Two belts run outside the left side plate of a mulching head and must be fenced off from hands and branches. This part is the front half of the band round them; it meets a rear half at 292/272 and -18.5/-100, and a flat face sheet closes the outer side. Positions are y/z in mm from the rotor axis, rearward and up. The pulleys measure 177 mm at 0/0 and 119 mm at 200/272, end 64 mm out from the plate, and the upper one moves up to 22 mm further away along the line of centres. A 4 mm thick yoke under the motor's screws lies on the plate and moves with the upper pulley; it is 110 mm square about that pulley's centre, with two sides along the line of centres and corners rounded to 9 mm. Two tabs with M8 threads, 22 mm out from the plate, have their threads at -61/107 and -103/64 on faces sloping at 46°. A skid fills the space ahead of y -128 and below z -130, and cuts the corner between -137/-60 and -85/-135. 120 a year.

I wrap the pulleys in straight runs, since a brake makes those cheaply and the tabs already ask for one flat face at 46°. Four bends in 3 mm S235 take the band from the rear joint over the top, down that slope, past the rotor pulley and under it. All have a 3 mm inside radius.

The tight places set the corners. With the upper pulley moved right out, the band clears it by about 6 mm at the sloping top. The motor's yoke comes closer still: its corners pass 1.7 mm under that top and 2.7 mm inside the upright run at the rear. Under the rotor pulley it clears by 8.5 mm, and the lower front corner still passes inside the skid.

The band is 110 mm deep, which leaves 46 mm beyond the pulleys. Two 9 mm holes match the tabs, so the guard comes off from outside for a belt change.

Laser cutting and folding need no tool of their own. The band is welded to its other half and face, then powder-coated.

The part in FreeCAD (millimetres):

```python
"""Belt guard front."""

import FreeCAD as App
import Part
from FreeCAD import Vector
from math import atan2, cos, degrees, radians, sin, tan

BEND_R = {2: 2, 3: 3, 4: 4, 5: 5, 6: 8}
CLEAR = {3: 3.4, 4: 4.5, 5: 5.5, 6: 6.6, 8: 9, 10: 11, 12: 13.5, 16: 17.5, 20: 21}
GUARD = 3
RIGHT_GUARD = ((178, 237), (65, 237), (-120, 30), (-80, -93), (33, -99), (185, 125))
LEFT_GUARD = ((292, 329), (190, 375), (-127, 43), (-92, -100), (55, -100), (292, 215))
GUARD_DEPTH = {-1: 132, 1: 110}
GUARD_TABS = {-1: ((1, 0.21), (1, 0.48), (4, 0.75)), 1: ((1, 0.8), (1, 0.93), (4, 0.85))}  # side of the hexagon, and how far along it
TAB_HOLE = 22


def step(point, length, angle):
    return point[0] + length * cos(radians(angle)), point[1] + length * sin(radians(angle))


def between(a, b, share=0.5):
    return a[0] + (b[0] - a[0]) * share, a[1] + (b[1] - a[1]) * share


def heading(a, b):
    return degrees(atan2(b[1] - a[1], b[0] - a[0]))


def facing(point, angle, x=0):
    """A place in the side view whose Z points along angle and whose X lies across the machine."""
    return App.Placement(Vector(x, *point), App.Rotation(Vector(1, 0, 0), angle - 90))


def on_guard(side, edge, share, x=0):
    """A place on the outside of a guard's band, with Z pointing out."""
    corners = RIGHT_GUARD if side < 0 else LEFT_GUARD
    a, b = corners[edge], corners[(edge + 1) % 6]
    return facing(between(a, b, share), heading(a, b) - 90, x)


def outline(*corners):
    """A polygon; a third number rounds that corner."""
    points = [Vector(0, *corner[:2]) for corner in corners]
    rounds = []
    for i, corner in enumerate(corners):
        p = points[i]
        if len(corner) == 2:
            rounds.append((p,))
            continue
        radius = corner[2]
        back = (points[i - 1] - p).normalize()
        ahead = (points[(i + 1) % len(points)] - p).normalize()
        half = back.getAngle(ahead) / 2
        reach = radius / tan(half)
        middle = p + (back + ahead).normalize() * (radius / sin(half) - radius)
        rounds.append((p + back * reach, middle, p + ahead * reach))

    edges = []
    for i, arc in enumerate(rounds):
        edges.append(Part.LineSegment(rounds[i - 1][-1], arc[0]).toShape())
        if len(arc) == 3:
            edges.append(Part.Arc(*arc).toShape())
    return Part.Face(Part.Wire(edges))


def bend_corners(points, thick, far):
    """The corners of one face of a folded sheet, each with its radius; a third number is the inside radius of a rolled corner."""
    ways = [heading(a, b) for a, b in zip(points, points[1:])]
    turns = [(b - a + 180) % 360 - 180 for a, b in zip(ways, ways[1:])]
    bends = [(*step(p, far * thick / cos(radians(turn / 2)), way + turn / 2 + 90), (p[2:] or [BEND_R[thick]])[0] + thick * ((turn > 0) != far))
             for p, way, turn in zip(points[1:], ways, turns)]
    return [step(points[0], far * thick, ways[0] + 90), *bends, step(points[-1], far * thick, ways[-1] + 90)]


def folded(points, thick):
    """The section of a folded sheet: one face runs through the points, and the metal lies to their left."""
    return outline(*bend_corners(points, thick, far=False), *bend_corners(points, thick, far=True)[::-1])


side = 1
front = True

corners = RIGHT_GUARD if side < 0 else LEFT_GUARD
rear, low = between(corners[5], corners[0]), between(corners[3], corners[4])
line, edges = ([rear, *corners[:4], low], (0, 1, 2)) if front else ([low, *corners[4:], rear], (4,))
band = folded(line, GUARD).extrude(Vector(side * GUARD_DEPTH[side], 0, 0))
for edge, share in GUARD_TABS[side]:
    if edge in edges:
        hole = Part.makeCylinder(CLEAR[8] / 2, 5, Vector(0, 0, -5))
        band = band.cut(hole.transformed(on_guard(side, edge, share, side * TAB_HOLE).toMatrix()))

result = band
Part.show(result)
```
